A 1 kg battery rides on this deck of a cheap quadcopter and presses with 70 N when the craft pulls out of a dive. Pairs of 6 mm posts carry the deck; from the frame's centre, nose toward -y, their M3 screws stand at (±16.2, -82), (±16.2, -32), (±18.8, 34.5) and (±12.8, 91.7) mm. The battery is held by 20 mm straps and lies on a rubber pad up to 33 mm wide. Just under the nose a camera tilts upward, and its lens needs the space ahead of y = -82 between x = ±8.5. Antennas nearby must not be shaded. Make 10,000 a year.

The deck works as a beam between post pairs. The longest bay is 66.5 mm, and there the plate is 49.4 mm wide, less two slots. At 2.5 mm thick that gives (70 x 66.5 / 4) / (43 x 2.5² / 6) = 26 MPa, against about 100 MPa for phenolic laminate. The material is cheap and lets radio through, and the plate is routed in one set-up.

Two pairs of slots, 3.2 mm wide and about 50 and 40 mm long, let the straps shift with the battery's balance. They lie just outside the pad.

Seven hexagonal openings save about 1.5 g. They stay out of the longest bay. Beside the largest one, 20.3 mm of width is left, and the full 70 N there would give about 46 MPa.

The front edge is cut back to y = -82 in the middle for the lens, while two prongs run on round the nose posts.

CAD program (CadQuery, mm):

```python
"""Top plate."""

import cadquery as cq

PLATE_T = 2.5
M3_CLEAR = 3.2
SLOT_W = 3.2
CORNER_R = 1.5                      # smallest routed inside corner
NOSE_POST = (16.2, -82)
FRONT_POST = (16.2, -32)
REAR_POST = (18.8, 34.5)
TAIL_POST = (12.8, 91.7)
NOSE_EDGE = [(8.5, -82, 3), (14, -86.4, 2), (17, -86.4, 2), (20, -83.5, 2)]
TOP_EDGE = [*NOSE_EDGE, (19, -77, 10), (19, -43, 6), (22.5, -33.5, 6), (26.7, -27, 3), (26.7, -12, 3), (24.7, -8, 3), (24.7, 9, 3),
            (26.7, 13, 3), (26.7, 28, 2), (23.3, 31.5, 4), (18.8, 44, 8), (18.8, 96, 2), (14.3, 97.6, 3), (10.3, 95.8, 2), (7, 89.8, 2)]
TOP_SLOTS = [(18.4, -26.5, 23), (13.9, 38.5, 79)]       # x, from y, to y: for 20 mm battery straps
HEXAGONS = [(0, 74, 5.8), (0, 58.6, 7.4), (0, 42.8, 5.8), (0, -49.5, 5.8), (6.3, -60.8, 5.4), (-6.3, -60.8, 5.4), (0, -72, 5.8)]
HEXAGON_STEP = 1.1                  # HEXAGONS lists the rubber pad's openings; the plate's are so much smaller in radius


def pair(x, y):
    return [(x, y), (-x, y)]


def both_sides(half):
    """A whole outline from its right half."""
    return [*half, *[(-x, *rest) for x, *rest in reversed(half) if x]]


def rounded(corners):
    """The plate inside corners (x, y, radius)."""
    body = cq.Workplane("XY").polyline([corner[:2] for corner in corners]).close().extrude(PLATE_T)
    for x, y, radius in corners:
        if radius:
            corner = cq.selectors.NearestToPointSelector((x, y, PLATE_T / 2))
            body = body.edges("|Z").edges(corner).fillet(radius)
    return body


OPEN_POSTS = pair(*NOSE_POST) + pair(*REAR_POST) + pair(*TAIL_POST)
POSTS = OPEN_POSTS + pair(*FRONT_POST)


def hexagon(x, y, radius):
    return (
        cq.Workplane("XY")
        .polygon(6, 2 * radius)
        .extrude(PLATE_T)
        .edges("|Z")
        .fillet(CORNER_R)
        .rotate((0, 0, 0), (0, 0, 1), 90)
        .translate((x, y, 0))
    )


plate = rounded(both_sides(TOP_EDGE))

for x, y, radius in HEXAGONS:
    plate = plate.cut(hexagon(x, y, radius - HEXAGON_STEP))

for x, start, end in TOP_SLOTS:
    plate = plate.pushPoints(pair(x, (start + end) / 2)).slot2D(end - start, SLOT_W, 90).cutThruAll()

plate = plate.pushPoints(POSTS).circle(M3_CLEAR / 2).cutThruAll()

result = plate
```
